Two of these posts hold up the rear of a field robot's electrics cabinet, each standing on a 45 mm square rail and carrying another whose underside is 434 mm higher. Measured up from its foot, a side wall is held to the post's outer face by M8 screws at 58 and 228 mm, and corner brackets bear on its inner face with M8 holes 22.5 mm from each end. Ruts shake the upper cabinet, so each post must take 150 N in any direction at its top; ten are needed a year, for use outdoors.

The rails above and below are 45 mm wide, so a 45 mm square slotted profile in 6063 continues their faces, and wall and brackets lie flat. It is sawn to 434 mm and anodised.

The 10 mm slots take T-nuts for the wall's screws at 58 and 228 mm and for both brackets, so the post needs no drilling. The brackets also hold the joints at foot and top, which is why the ends stay plain and untapped.

As a cantilever, 150 N at the top gives 150 × 0.434 = 65 N m at the foot. Over a section modulus of about 5.9 cm³ that is 11 MPa for a push square to a face. Toward a corner the modulus is only about 4.4 cm³, which gives 15 MPa, still far below the 170 MPa or so at which 6063-T6 yields.

The model, in FreeCAD:

```python
"""Cabinet rear post."""

import FreeCAD as App
import Part
from FreeCAD import Vector

RAIL, SKIN = 45, 3
SLOT, SLOT_LIP, SLOT_DEPTH, SLOT_CHEEK, RAIL_WALL, RAIL_CORES, RAIL_CORNER = 10, 3, 13.5, 11, 1.8, {45: 10.2, 40: 6.8}, 3
DECK = 805
EDGE = SKIN + RAIL / 2
ROW = [-EDGE - k * RAIL for k in range(5)]
CAB_TOP = 1240
GASKET = 1
CAB_EAVES = CAB_TOP - SKIN - GASKET
CAB_ROW = CAB_EAVES - RAIL / 2
LEVEL = [DECK + z for z in ROW]


def oblong(x0, y0, x1, y1):
    return [(x0, y0), (x1, y0), (x1, y1), (x0, y1)]


def polygon(corners):
    """A face through corners (x, y)."""
    points = [Vector(x, y, 0) for x, y in corners]
    return Part.Face(Part.makePolygon(points + points[:1]))


def slot_section(half, web=2.6):
    """The T-slot in the +y face of a square profile."""
    room, core = half - SLOT_CHEEK, half - SLOT_DEPTH
    side = [(SLOT / 2, half), (SLOT / 2, half - SLOT_LIP), (room, half - SLOT_LIP), (room, room + web), (core - web, core)]
    return polygon(side + [(-x, y) for x, y in reversed(side)])


def rail(width, length):
    """A square profile with four 10 mm T-slots."""
    half = width / 2
    room, slot = half - SLOT_CHEEK, slot_section(half)
    void = polygon(oblong(room + RAIL_WALL, room + RAIL_WALL, half - RAIL_WALL, half - RAIL_WALL))
    body = Part.makeBox(width, width, length, Vector(-half, -half, 0))
    body = body.makeFillet(RAIL_CORNER, [e for e in body.Edges if e.BoundBox.ZLength > length / 2])
    cuts = [Part.makeCylinder(RAIL_CORES[width] / 2, length)]
    for angle in (0, 90, 180, 270):
        for section in (slot, void):
            cuts.append(section.extrude(Vector(0, 0, length)).rotated(Vector(0, 0, 0), Vector(0, 0, 1), angle))
    return body.cut(cuts)


width, length = RAIL, CAB_ROW - LEVEL[1] - RAIL
result = rail(width, length)
Part.show(result)
```
